Task: insulate the rear end of a stepper stator and carry its terminals and circuit board. Heights start at the stack's face, radii at the axis.

- Twelve poles, 5 mm wide, every 30° from 0°; slots between them from 27.5 to 37.5 mm.
- Slot liners, pushed in from the far end, must stop 3.2 mm above the face.
- Coils: needle-wound, 1.3 mm high at radius 28 and 4.4 mm at radius 37. The 1.8 mm needle passes midway between poles, inside radius 30.
- Terminals: 24 pins, 0.8 mm square and 6 mm long, 32.3 mm out along each pole and 4.5 mm to either side. Each gets two turns of 0.6 mm wire below the board.
- Board: 1.6 mm thick, 2 mm holes at radius 32.6, at 45° and every 90°.
- Stack: 2.5 mm locating holes at radius 41, at 60° and every 90°.
- Cap: 16.7 mm of height, boss radius 25.5 and flats at 39.6 mm at the stack, each closing in by 0.6 mm toward the top, bays 5.4 mm wide over the locating holes.

325 V, 127 °C, 20,000 a year.

The pins stand beside the poles, over the slots, so each slot gets a shelf over it, which stands out from the outer wall and is held only there. The shelf's underside is 9.5 mm up, above the coil's 7.9 mm, and it starts at radius 30.3, clear of the needle. The mould's core reaches it through the slot window below, so glass-filled nylon comes out of a plain two-plate mould.

Shelves are 2 mm thick with round 1 mm holes. The square pins, 1.13 mm over their corners, bite into them. Under each shelf a rib reaches down to 3.2 mm and stops the liner.

Standoffs 1.4 mm high keep the board above the wire wraps, which are 1.2 mm high. Four 1.8 mm pegs pass through the board and are staked hot to heads of 3.4 mm, so it needs no screws. The heads end at 15.3 mm, inside the cap's room.

Below, a 3.5 mm plate with a finger on each pole carries the coils, and four tapered dowels enter the stack.

CAD program (FreeCAD, mm):

```python
"""Terminal insulator. The rear insulator. Its shelves hold the pins and carry the board, over which its four pegs are staked hot."""

import math
import FreeCAD as App
import Part
from FreeCAD import Vector

POLES, POLE_W = 12, 5
POLE_STEP = 360 / POLES
SHOE, YOKE, SLOT_R = 27.5, 37.5, 1  # from the axis to the back of a pole shoe and to the slot's floor
DOWEL_AT = 41
DOWEL_ANGLE = 60
LINER_CUFF = 3.2  # the liners' cuffs stand so far out of the stack, for creepage from the wire to the iron
PLATE_T, PLATE_IN, PLATE_OUT, FINGER_EDGE = 3.5, 26.1, 39, 0.4
WINDOW_PLAY, WINDOW_FUNNEL, NEEDLE_GAP = 0.15, 2, 2  # the windows widen by so many degrees toward the side that the liners come from
CHEEK_T, CHEEK_H, WALL_T = 1.1, 7, 1.2
FINGER_CORE_W, FINGER_CORE_LENGTH, FINGER_CORE_DEPTH = 2.2, 8.5, 2.3
EAR_W, EAR_T, DOWEL_D, DOWEL_H = 4, 1.8, 2.2, 3
SHELF_UNDER, SHELF_T, SHELF_IN, SHELF_SIDE, SHELF_DRAFT = 9.5, 2, 30.3, 2.8, 3  # over each slot, clear of the winding needle
STOP_W, STOP_IN = 1.2, 37.8
SHELF_TOP = SHELF_UNDER + SHELF_T
PIN_X, PIN_Y = 32.3, 4.5  # the two terminal pins of a coil, from its pole's middle line
PIN_HOLE = 1
PAD_CIRCLE = math.hypot(PIN_X, PIN_Y)
STANDOFF_D = 3.2
STANDOFF_H = 1.4
PEG_D = 1.8
PEG_HEAD = 3.4
PEG_HEAD_H = 0.8
BOARD_AT = SHELF_TOP + STANDOFF_H
BOARD_T = 1.6
LEAD_IN = 0.4
DRAFT_OUT = 1
DRAFT_IN = 2
DRAFT_PLASTIC = 0.6
Z = Vector(0, 0, 1)


def turned(x, y, angle):
    """The point x, y turned about the axis."""
    a = math.radians(angle)
    return x * math.cos(a) - y * math.sin(a), x * math.sin(a) + y * math.cos(a)


def slope(height, angle):
    return height * math.tan(math.radians(angle))


SIDES = range(0, 360, 90)
POLE_ANGLES = [180 + k * POLE_STEP for k in range(POLES)]  # pole 1 lies on -x
PINS = [turned(PIN_X, y, a) for a in POLE_ANGLES for y in (-PIN_Y, PIN_Y)]  # start and finish of each coil
PEGS = [turned(PAD_CIRCLE, 0, a + 45) for a in SIDES]


def around(shape, angles=POLE_ANGLES):
    """Copies of the shape, turned about the axis."""
    return [shape.rotated(Vector(), Z, a) for a in angles]


def cone_sector(base, low, high, height, start, sweep):
    """A part of an upright cone, from the angle start on."""
    sector = Part.makeCone(low, high, height, Vector(), Z, sweep)
    sector.rotate(Vector(), Z, start)
    sector.translate(base)
    return sector


def drafted(corners, start, height, angle):
    """A block from this outline at z = start, given counterclockwise as x, y, radius. A positive angle narrows it toward its other end."""
    lean = slope(abs(height), angle)
    near, far, tips = [], [], []
    for i, (x, y, radius) in enumerate(corners):
        before, after = corners[i - 1], corners[(i + 1) % len(corners)]
        a = math.atan2(y - before[1], x - before[0]) - math.pi / 2
        b = math.atan2(after[1] - y, after[0] - x) - math.pi / 2
        n1 = Vector(math.cos(a), math.sin(a), 0)
        n2 = Vector(math.cos(b), math.sin(b), 0)
        mitre = (n1 + n2) * (1 / (1 + n1.dot(n2)))
        corner = Vector(x, y, start)
        if radius:
            centre = corner - mitre * radius
            end_radius = radius - lean
            near += [centre + n1 * radius, centre, centre + n2 * radius]
            far += [centre + n1 * end_radius, centre, centre + n2 * end_radius]
            low, high = (radius, end_radius) if height > 0 else (end_radius, radius)
            base = Vector(centre.x, centre.y, min(start, start + height))
            tips.append(cone_sector(base, low, high, abs(height), math.degrees(a), math.degrees(b - a) % 360))
        else:
            near.append(corner)
            far.append(corner - mitre * lean)
    far = [p + Vector(0, 0, height) for p in far]
    faces = [Part.Face(Part.makePolygon(points + points[:1])) for points in (near, far)]
    for i in range(len(near)):
        faces.append(Part.Face(Part.makePolygon([near[i - 1], near[i], far[i], far[i - 1], near[i - 1]])))
    block = Part.makeSolid(Part.makeShell(faces))
    return block.multiFuse(tips).removeSplitter() if tips else block


def drafted_slot(start, end, width, height):
    """A round-ended block on z = 0, its ends centred on these two x."""
    low = width / 2
    high = low - slope(height, DRAFT_OUT)
    section = [(-low, 0), (low, 0), (high, height), (-high, height), (-low, 0)]
    middle = Part.Face(Part.makePolygon([Vector(start, y, z) for y, z in section])).extrude(Vector(end - start, 0, 0))
    ends = [cone_sector(Vector(x, 0, 0), low, high, height, a, 180) for x, a in ((start, 90), (end, -90))]
    return middle.multiFuse(ends).removeSplitter()


def twelve_corners(across, radius=0):
    """A twelve-sided outline with a flat at each pole, this far from the axis."""
    return [(*turned(across, slope(across, POLE_STEP / 2), a), radius) for a in POLE_ANGLES]


def slot_corners(inset=0, radius=0):
    """The winding slot between the pole on +x and the next one."""
    side, inner, outer = POLE_W / 2 + inset, SHOE + inset, YOKE - inset
    near = [(inner, slope(inner, POLE_STEP / 2), 0), (inner, side, radius), (outer, side, radius), (outer, slope(outer, POLE_STEP / 2), radius)]
    return near + [(*turned(x, -y, POLE_STEP), r) for x, y, r in (near[2], near[1])]


def gap_corners(at, length, width):
    """A rectangle halfway between the pole on +x and the next one, its middle this far from the axis."""
    x, y = length / 2, width / 2
    return [(*turned(at + dx, dy, POLE_STEP / 2), 0) for dx, dy in ((-x, -y), (x, -y), (x, y), (-x, y))]


def liner_windows():
    """The windows in an insulator's plate, one over each slot."""
    return around(drafted(slot_corners(-WINDOW_PLAY, SLOT_R), PLATE_T, -PLATE_T, -WINDOW_FUNNEL))


def drafted_ring(inner, outer, start, end):
    """A twelve-sided wall between these two z, with its sizes as they would be at z = 0."""
    lean = slope(start, DRAFT_PLASTIC)
    ring = drafted(twelve_corners(outer - lean), start, end - start, DRAFT_PLASTIC)
    return ring.cut(drafted(twelve_corners(inner + lean), start, end - start, -DRAFT_PLASTIC))


def finger_cores():
    middle, reach = (SHOE + YOKE) / 2, (FINGER_CORE_LENGTH - FINGER_CORE_W) / 2
    return around(drafted_slot(middle - reach, middle + reach, FINGER_CORE_W, FINGER_CORE_DEPTH))


def lead_in(peg, z):
    """Chamfers the peg's end at this z."""
    return peg.makeChamfer(LEAD_IN, [e for e in peg.Edges if abs(e.CenterOfMass.z - z) < 1e-6])


def insulator_body():
    """Lies on the stack at z = 0. A finger on each pole carries the coil's end over the liners' cuffs, between a cheek and the wall."""
    side = POLE_W / 2 - WINDOW_PLAY
    edge = [(side - FINGER_EDGE, PLATE_T), (side, PLATE_T - FINGER_EDGE), (side + 2, PLATE_T - FINGER_EDGE), (side + 2, PLATE_T)]
    edges = []
    for sign in (1, -1):
        points = [Vector(SHOE, sign * y, z) for y, z in edge]
        edges += around(Part.Face(Part.makePolygon(points + points[:1])).extrude(Vector(YOKE - SHOE, 0, 0)))

    plate = drafted_ring(PLATE_IN, PLATE_OUT, 0, PLATE_T)
    cheek = drafted_ring(PLATE_IN, PLATE_IN + CHEEK_T, PLATE_T, CHEEK_H)
    wall = drafted_ring(PLATE_OUT - WALL_T, PLATE_OUT, PLATE_T, SHELF_TOP)
    ear_angles = [DOWEL_ANGLE + a for a in SIDES]
    ears = around(drafted_slot(DOWEL_AT - EAR_W, DOWEL_AT, EAR_W, EAR_T), ear_angles)
    dowel = Part.makeCone(DOWEL_D / 2 - slope(DOWEL_H, DRAFT_IN), DOWEL_D / 2, DOWEL_H, Vector(DOWEL_AT, 0, -DOWEL_H))
    dowels = around(lead_in(dowel, -DOWEL_H), ear_angles)
    body = plate.multiFuse([cheek, wall] + ears + dowels).removeSplitter()

    body = body.cut(liner_windows())
    body = body.cut(finger_cores())
    # the needle's way between two cheeks
    body = body.cut(around(drafted(gap_corners(SHOE, 4, NEEDLE_GAP), 0, CHEEK_H, -DRAFT_PLASTIC)))
    # the fingers' edges are broken for the wire
    return body.cut(edges).removeSplitter()


def shelf_blocks():
    """The shelves, carried down to the plate: what the mould's core fills under them."""
    outer, start = PLATE_OUT - 0.3, PLATE_T - FINGER_EDGE
    half = [(SHELF_IN, SHELF_SIDE, 1), (outer, SHELF_SIDE, 0), (outer, slope(outer, POLE_STEP / 2), 0)]
    shelf = half + [(*turned(x, -y, POLE_STEP), r) for x, y, r in (half[1], half[0])]
    return around(drafted(shelf, start, SHELF_TOP - start, SHELF_DRAFT))


def terminal_insulator_blank():
    """As moulded: each peg is long enough for its head, and leads the board onto the pins."""
    start, tail = PLATE_T - FINGER_EDGE, PEG_HEAD_H * (PEG_HEAD / PEG_D) ** 2
    slots = around(drafted(slot_corners(-WINDOW_PLAY), start, SHELF_UNDER - start, DRAFT_PLASTIC))
    # a rib under each shelf stops the liner
    ribs = around(drafted(gap_corners(STOP_IN + 1, 2, STOP_W), SHELF_UNDER, LINER_CUFF - SHELF_UNDER, DRAFT_PLASTIC))
    shelves = [block.cut(slot).fuse(rib).removeSplitter() for block, slot, rib in zip(shelf_blocks(), slots, ribs)]

    # standoffs keep the board off the wrapped wire
    standoff = Part.makeCylinder(STANDOFF_D / 2, STANDOFF_H, Vector(*turned(PAD_CIRCLE, 0, POLE_STEP / 2), SHELF_TOP))
    holes = [Part.makeCylinder(PIN_HOLE / 2, SHELF_T, Vector(x, y, SHELF_UNDER)) for x, y in PINS]
    peg_h = BOARD_T + tail + LEAD_IN
    peg = Part.makeCone(PEG_D / 2, PEG_D / 2 - slope(BOARD_T + tail, DRAFT_PLASTIC), peg_h, Vector(0, 0, BOARD_AT))
    peg = lead_in(peg, BOARD_AT + peg_h)
    pegs = [peg.translated(Vector(x, y, 0)) for x, y in PEGS]

    blank = insulator_body().multiFuse(shelves).removeSplitter()
    blank = blank.multiFuse(around(standoff)).cut(holes)
    return blank.multiFuse(pegs).removeSplitter()


top = BOARD_AT + BOARD_T
over = Part.makeBox(2 * PLATE_OUT, 2 * PLATE_OUT, 10, Vector(-PLATE_OUT, -PLATE_OUT, top))
heads = [Part.makeCylinder(PEG_HEAD / 2, PEG_HEAD_H, Vector(x, y, top)) for x, y in PEGS]
insulator = terminal_insulator_blank().cut(over).multiFuse(heads).removeSplitter()

result = insulator
Part.show(result)
```
